Lower of two decks, 28 mm apart, in a 5.6 kg quadcopter. Origin at centre, x right seen from the front, y rearward, mm.

- M3 screws: arm brackets on the four diagonals, radius 88 (±11 across) and 111.5 (±11.3); deck spacers (±33, ±88), (±85, ±32); leg brackets (±68, ±6), (±85, ±6); bay posts (±42.5, 0 and ±99); power board, 78 square, (±33, ±33); socket holders, with 2.9 mm tapping screws instead, (-12.3 and 24.3, 84), (-28.8 and -5.2, -98); panel (±52, -107).
- Bay-wall tabs, 14 x 2: along y at x ±47.5, y -60, 20, 60; along x at (±22, -93).
- Folding arm ends, 14 wide, pass down on each diagonal from radius 101 outward.
- Leads: 12 mm holes (±73, ±19), with grommets in all but the spare one at (-73, 19); display plug at (7, -98.5).
- Thrust 36 N an arm at radius 390.
- Outdoors, wet grass; 200 a year.

The arms load this deck mostly edge on. Thrust gives 36 × 0.29 = 10.4 N m at a bracket, or about 350 N in each deck. Over four screws in a 2 mm plate that is 87 / (3 × 2) = 15 MPa in bearing.

I rout it from 2 mm phenolic laminate, which insulates under the power board. Carbon sheet would be stiffer and stronger, but it conducts. Phenolic takes up water at its cut edges, then swells and insulates less, so bare edges would not do in wet grass. Before assembly every routed edge and hole is sealed with a thin coat of varnish, under 0.05 mm. On both sides of a slot that takes less than 0.1 of the 0.2 mm of play, so the tabs still enter.

Each arm end gets a notch 15.2 mm wide, 0.6 mm clear on either side. Its inner end is round, which suits the cutter and avoids sharp corners. The notch is at full width from radius 100.6. The outer bracket screws keep 2 mm of plate between hole and notch.

The tab slots are 16.2 × 2.2 mm with round ends, so a square 14 mm tab enters without filing. A 52 mm hole under the power board lets air in and water out. A 14 × 7 mm slot passes the display's plug.

The part in FreeCAD (millimetres):

```python
"""Bottom plate."""

import math

import FreeCAD as App
import Part
from FreeCAD import Vector

PLATE_T = 2
CLEAR = {2.5: 2.9, 3: 3.4}
ARM_ANGLES = (45, 135, 225, 315)
PIVOT_R = 106
RIM = [(95, 0), (95, 36), (90, 55), (94, 67), (92.5, 73.5), (73.5, 92.5), (70, 95), (61.5, 101)]
LOW_HALF, LOW_BOW, EAR_HALF = 109, 2, 117.5
NOTCH_PLAY, NOTCH_DEEP = 0.6, 13  # beside the folded arm's tongue, and inboard of its pivot
EAR_X = (29, 35, 61.5)
SPACER_AT, BRACE_AT = (33, 88), (85, 32)
LEAD_HOLE_D = 7
LEG_LEAD_HOLE = (73, 19)
LEG_LEAD_HOLE_D = 12
DISPLAY_SLOT = (7, -98.5)
TONGUE_W = 14
CLEVIS_FOOT_SCREWS = [(x, s * y) for x, y in ((-18, 11), (5.5, 11.3)) for s in (-1, 1)]  # the outer pair keeps a plate's thickness from the notch
BLOCK_SCREWS = [(x, y) for x in (68, 85) for y in (-6, 6)]
ROW_Y, ROW_PITCH, ROW_HOLES = (-99, 0, 99), 8.5, 11
POST_X = ROW_PITCH * (ROW_HOLES - 1) / 2
SIDE_X = 47.5
TAB_Y = (-60, 20, 60)
TAB_L = 14
BATTERY = (72, 170, 52)
BATTERY_Y = -3
STOP_PAD = (BATTERY[0] - 4, BATTERY[2] - 4, 4, 4)
STOP_TAB_X = 22
STOP_Y = BATTERY_Y - BATTERY[1] / 2 - STOP_PAD[3] - PLATE_T / 2
PANEL_SCREW = (52, -107)
BOARD_VENT_D = 52
BOARD_HOLES = [(x, y) for x in (-33, 33) for y in (-33, 33)]
MAIN_AT = (6, 84)
MAIN_SOCKET = (27, 20, 13.5)
OUTLET_AT = (-17, -98)
OUTLET = (14, 12, 5.6)
HOLDER_EAR = 4.8


def polar(r, angle):
    return r * math.cos(math.radians(angle)), r * math.sin(math.radians(angle))


def turned_by(p, angle):
    c, s = polar(1, angle)
    return p[0] * c - p[1] * s, p[0] * s + p[1] * c


def quartered(points):
    """Each point with its mirror images about both centre lines."""
    return list(dict.fromkeys((sx * x, sy * y) for x, y in points for sx in (1, -1) for sy in (1, -1)))


def outline(points, radius):
    """A polygon with rounded corners, as a face."""
    corners = [Vector(x, y, 0) for x, y in points]
    arcs = []
    for before, p, after in zip(corners[-1:] + corners[:-1], corners, corners[1:] + corners[:1]):
        u = (before - p).normalize()
        v = (after - p).normalize()
        half_angle = u.getAngle(v) / 2
        setback = radius / math.tan(half_angle)
        middle = p + (u + v).normalize() * (radius / math.sin(half_angle) - radius)
        arcs.append((p + u * setback, middle, p + v * setback))
    edges = []
    for arc, following in zip(arcs, arcs[1:] + arcs[:1]):
        edges.append(Part.Arc(*arc).toShape())
        edges.append(Part.LineSegment(arc[2], following[0]).toShape())
    return Part.Face(Part.Wire(edges))


def slot(length, width, at, angle=0):
    """A cutter for a round-ended slot through the plate."""
    r = width / 2
    c = length / 2 - r
    edges = [
        Part.LineSegment(Vector(-c, -r, 0), Vector(c, -r, 0)).toShape(),
        Part.Arc(Vector(c, -r, 0), Vector(c + r, 0, 0), Vector(c, r, 0)).toShape(),
        Part.LineSegment(Vector(c, r, 0), Vector(-c, r, 0)).toShape(),
        Part.Arc(Vector(-c, r, 0), Vector(-c - r, 0, 0), Vector(-c, -r, 0)).toShape(),
    ]
    face = Part.Face(Part.Wire(edges))
    face.Placement = App.Placement(Vector(at[0], at[1], -1), App.Rotation(Vector(0, 0, 1), angle))
    return face.extrude(Vector(0, 0, PLATE_T + 2))


def hole(diameter, at):
    """A cutter for a round hole through the plate."""
    return Part.makeCylinder(diameter / 2, PLATE_T + 2, Vector(at[0], at[1], -1))


SPACERS, BRIDGE_POSTS = ([(sx * SPACER_AT[0], sy * SPACER_AT[1]) for sx in (1, -1)] for sy in (-1, 1))
BOTTOM_SCREWS = [turned_by((PIVOT_R + x, y), a) for a in ARM_ANGLES for x, y in CLEVIS_FOOT_SCREWS] + quartered([BRACE_AT]) + SPACERS + BRIDGE_POSTS
POSTS = [(x, y) for y in ROW_Y for x in (-POST_X, POST_X)]
HOLDER_SCREWS = [(x + s * (size[0] / 2 + HOLDER_EAR), y) for (x, y), size in ((MAIN_AT, MAIN_SOCKET), (OUTLET_AT, OUTLET)) for s in (-1, 1)]
TAB_SLOTS = [((x, y), 90) for x in (-SIDE_X, SIDE_X) for y in TAB_Y] + [((x, STOP_Y), 0) for x in (-STOP_TAB_X, STOP_TAB_X)]


def plate_rim(end):
    """The rim that both centre plates share, closed by the points of a half end."""
    quarter = RIM[1:] + end
    half = [(x, -y) for x, y in quarter[::-1]] + quarter
    return outline(half + [(-x, -y) for x, y in half], 3)


def tab_slots():
    """Slots for the tabs of the bay's sides and stop; their round ends leave the tabs' corners free."""
    return [slot(TAB_L + PLATE_T + 0.2, PLATE_T + 0.2, at, angle) for at, angle in TAB_SLOTS]


# Once routed, every edge and hole is sealed with varnish, under 0.05 mm thick.
rim = plate_rim([(EAR_X[2], EAR_HALF), (EAR_X[1], EAR_HALF), (EAR_X[0], LOW_HALF)])
bow_x = EAR_X[0] - 2
bowed = Part.Face(Part.Wire([
    Part.LineSegment(Vector(bow_x, -LOW_HALF, 0), Vector(bow_x, LOW_HALF, 0)).toShape(),
    Part.Arc(Vector(bow_x, LOW_HALF, 0), Vector(0, LOW_HALF + LOW_BOW, 0), Vector(-bow_x, LOW_HALF, 0)).toShape(),
    Part.LineSegment(Vector(-bow_x, LOW_HALF, 0), Vector(-bow_x, -LOW_HALF, 0)).toShape(),
    Part.Arc(Vector(-bow_x, -LOW_HALF, 0), Vector(0, -LOW_HALF - LOW_BOW, 0), Vector(bow_x, -LOW_HALF, 0)).toShape(),
]))
thickness = Vector(0, 0, PLATE_T)
plate = rim.extrude(thickness).fuse(bowed.extrude(thickness)).removeSplitter()

cutters = tab_slots()
# Each notch lets the folding arm's tongue pass down without touching the plate.
cutters += [slot(40, TONGUE_W + 2 * NOTCH_PLAY, polar(PIVOT_R - NOTCH_DEEP + 20, a), a) for a in ARM_ANGLES]
cutters.append(hole(BOARD_VENT_D, (0, 0)))  # airs and drains the deck under the power board
cutters.append(slot(14, LEAD_HOLE_D, DISPLAY_SLOT))  # way for the display's lead
screws = BOTTOM_SCREWS + POSTS + BOARD_HOLES + HOLDER_SCREWS + quartered(BLOCK_SCREWS) + [PANEL_SCREW, (-PANEL_SCREW[0], PANEL_SCREW[1])]
cutters += [hole(CLEAR[3], at) for at in screws]
cutters += [hole(LEG_LEAD_HOLE_D, at) for at in quartered([LEG_LEAD_HOLE])]

result = plate.cut(cutters)
Part.show(result)
```
